One block joins a driven wheel's bearings, its gearbox and its upright guide in a driverless vehicle; measure from the axle line and, outward, from the gearbox's face. Two 6205 bearings (25 x 52 x 15), held 18 mm apart by spacers, carry a wheel whose inner face is at 63 mm and whose load of up to 643 N acts at 88 mm, and the 80 mm square gearbox has a 52 mm spigot, 4 mm long, four M6 threads at 60 x 60 mm and up to 96 N·m of torque. The guide's carriage offers a vertical face 78 mm to the left of the axle, seen from the wheel, with M6 threads 65 and 115 mm above it, 35 mm apart about the 28 mm plane, and a 45 mm coil spring presses down with up to 523 N over the axle in that same plane, its lower end 39 mm up. The block travels 10 mm up and down between two stops in the 28 mm plane: a 33 mm spring seat inside the spring, its end 49 mm up, and a 24 mm rubber ring 66 mm to the left of the axle, its top 10 mm below the axle line; 120 blocks are needed a year in a dry hall.

Bearings, gearbox and carriage must stay square to each other, so one milled piece beats a bolted set. At 120 a year 6061-T6 mills fast and needs no coat indoors.

The block is 56 mm wide, 7 mm short of the wheel. A single 52 mm bore, 52 mm deep, takes both bearings and the gearbox's spigot, so all three are in line from one set-up. A 4 mm lip with a 44 mm hole stops the outer bearing, which carries about 643 × 76.5 / 33 = 1,490 N.

The gearbox screws pass right through from the wheel side, with heads sunk 8 mm. An 18 mm flange rises 130 mm above the axle and bolts to the carriage. The spring sits in a pocket 46 mm across and 3 mm deep, which keeps it centred and leaves 13 mm of metal above the bearing bore. Most corners have a 12 mm radius for a stout cutter.

The model, in CadQuery:

```python
"""Axle block. Holds the axle's bearings and the gearbox; its flange is screwed to the carriage.

The origin is on the axle at the gearbox's face: z runs outward along the axle, y is up, and the carriage is toward -x.
AXLE_Z and CARRIAGE_Z are heights over the floor.
"""

import cadquery as cq

WHEEL_D = 160
AXLE_Z = WHEEL_D / 2
BLOCK_W = 56
BLOCK_BOSS = 84
BLOCK_BACK = 78
BLOCK_FLANGE = (18, 130)
BLOCK_R = 12
BEARING, BEARING_LIP = (25, 52, 15), (44, 4)  # 6205
GEARBOX_PITCH = 60
GEARBOX_COUNTERBORE = (11, 8)
CARRIAGE_PITCH = (50, 35)
CARRIAGE_Z = AXLE_Z + 90
SPRING_POCKET = (46, 3)
CLEARANCE = {3: 3.4, 4: 4.5, 5: 5.5, 6: 6.6, 8: 9}


def grid(pitch, centre=(0, 0)):
    return [(centre[0] + i * pitch[0] / 2, centre[1] + j * pitch[1] / 2) for i in (-1, 1) for j in (-1, 1)]


def block_body():
    half, front, top = BLOCK_BOSS / 2, BLOCK_FLANGE[0] - BLOCK_BACK, BLOCK_FLANGE[1]
    return (
        cq.Workplane("XY")
        .polyline([(half, -half), (half, half), (front, half), (front, top), (-BLOCK_BACK, top), (-BLOCK_BACK, 0), (-half, 0), (-half, -half)])
        .close()
        .extrude(BLOCK_W)
        .edges("|Z")
        .filter(lambda e: e.Center().x > -BLOCK_BACK + 1 and e.Center().y < top - 1)
        .fillet(BLOCK_R)
    )


FLANGE_SCREWS = grid(CARRIAGE_PITCH, (CARRIAGE_Z - AXLE_Z, BLOCK_W / 2))  # up from the axle, and across the block

spring_pocket = (
    cq.Workplane("XZ", origin=(0, BLOCK_BOSS / 2, BLOCK_W / 2))
    .circle(SPRING_POCKET[0] / 2)
    .extrude(SPRING_POCKET[1])
)
flange_holes = (
    cq.Workplane("YZ", origin=(-BLOCK_BACK, 0, 0))
    .pushPoints(FLANGE_SCREWS)
    .circle(CLEARANCE[6] / 2)
    .extrude(BLOCK_FLANGE[0] + 1)
)

block = (
    block_body()
    .faces("<Z")
    .workplane(origin=(0, 0, 0))
    .cboreHole(BEARING_LIP[0], BEARING[1], BLOCK_W - BEARING_LIP[1])
    .faces("<Z")
    .edges(cq.selectors.RadiusNthSelector(-1))
    .chamfer(0.5)
    .faces(">Z")
    .workplane(origin=(0, 0, BLOCK_W))
    .rarray(GEARBOX_PITCH, GEARBOX_PITCH, 2, 2)
    .cboreHole(CLEARANCE[6], GEARBOX_COUNTERBORE[0], GEARBOX_COUNTERBORE[1])
    .cut(spring_pocket)
    .cut(flange_holes)
)

result = block
```
